Four of these per robot, 400 a year, hold a thin aluminium hoop that carries a strip of lights above the chassis. Radii are from the robot's axis, heights from the top of the chassis plate.

- Plate: edge at radius 262, with two M4 threads on one radius, at 238 and 252.
- Hoop: inner face at radius 266.5, from height 69 to 93. It has a 3.4 mm hole at 88 for an M3 screw from outside.
- Beside the two threads, a screw head leaves 12 mm free from their line.
- Load: the hoop with its lights weighs 0.27 kg. While the outer wall is slid past, it may be nudged inward with 10 N at one bracket.
- Dry interior, and rarely taken apart.

The weight is nothing; the nudge sizes the piece. Ten newtons at 88 mm are 880 N mm. On a strip 16 mm wide and 2 mm thick that makes 82 MPa, and 115 MPa at the foot's 4.5 mm screw hole, which DC01 stands without a set. Sixteen millimetres also keeps 4 mm from the neighbouring screw head.

I laser-cut the strip and bend it once. The foot starts at radius 230 and takes both plate screws in line, so the bracket can't twist out of its radius. The leg rises just outside the plate's edge. Its face is at 266.35, 0.15 mm inside the hoop, which keeps the hoop round when the screws are tightened. It ends level with the hoop's top edge.

The M3 thread is tapped straight into the sheet: four turns are enough for a light, rarely loosened joint. Then it is zinc plated.

CAD program (CadQuery, mm):

```python
"""Hoop bracket, drawn at the robot's front, with -y outward. z counts from the floor: the top of the chassis plate is at z = 220."""

import cadquery as cq

WALL_T = 1.5
HOOP_R = 268
HOOP_Z1 = 313
HOOP_SCREW_Z = 308
HOOP_BRACKET = (16, 230)
HOOP_BRACKET_SCREW_RS = (238, 252)
UPPER_Z, UPPER_T = 216, 4
UPPER_TOP = UPPER_Z + UPPER_T
BRACKET_T = 2
CLEAR = {3: 3.4, 4: 4.5, 5: 5.5, 6: 6.6, 8: 9, 10: 11}

HOOP_BRACKET_R = HOOP_R - WALL_T - 0.15

t, (width, inner) = BRACKET_T, HOOP_BRACKET
outer_corner = (-HOOP_BRACKET_R, UPPER_TOP)
inner_corner = (t - HOOP_BRACKET_R, UPPER_TOP + t)

bracket = (
    cq.Workplane("YZ")
    .polyline([
        (-inner, UPPER_TOP),
        outer_corner,
        (-HOOP_BRACKET_R, HOOP_Z1),
        (t - HOOP_BRACKET_R, HOOP_Z1),
        inner_corner,
        (-inner, UPPER_TOP + t),
    ])
    .close()
    .extrude(width / 2, both=True)
)

# bent with an inner radius of one thickness
bracket = bracket.edges("|X").edges(cq.selectors.NearestToPointSelector((0, *inner_corner))).fillet(t)
bracket = bracket.edges("|X").edges(cq.selectors.NearestToPointSelector((0, *outer_corner))).fillet(2 * t)

bracket = (
    bracket
    .copyWorkplane(cq.Workplane("XY", origin=(0, 0, UPPER_TOP + t)))
    .pushPoints([(0, -r) for r in HOOP_BRACKET_SCREW_RS])
    .hole(CLEAR[4])
    .copyWorkplane(cq.Workplane("XZ", origin=(0, -HOOP_BRACKET_R, 0)))
    .pushPoints([(0, HOOP_SCREW_Z)])
    .hole(3, t)
)

result = bracket
```
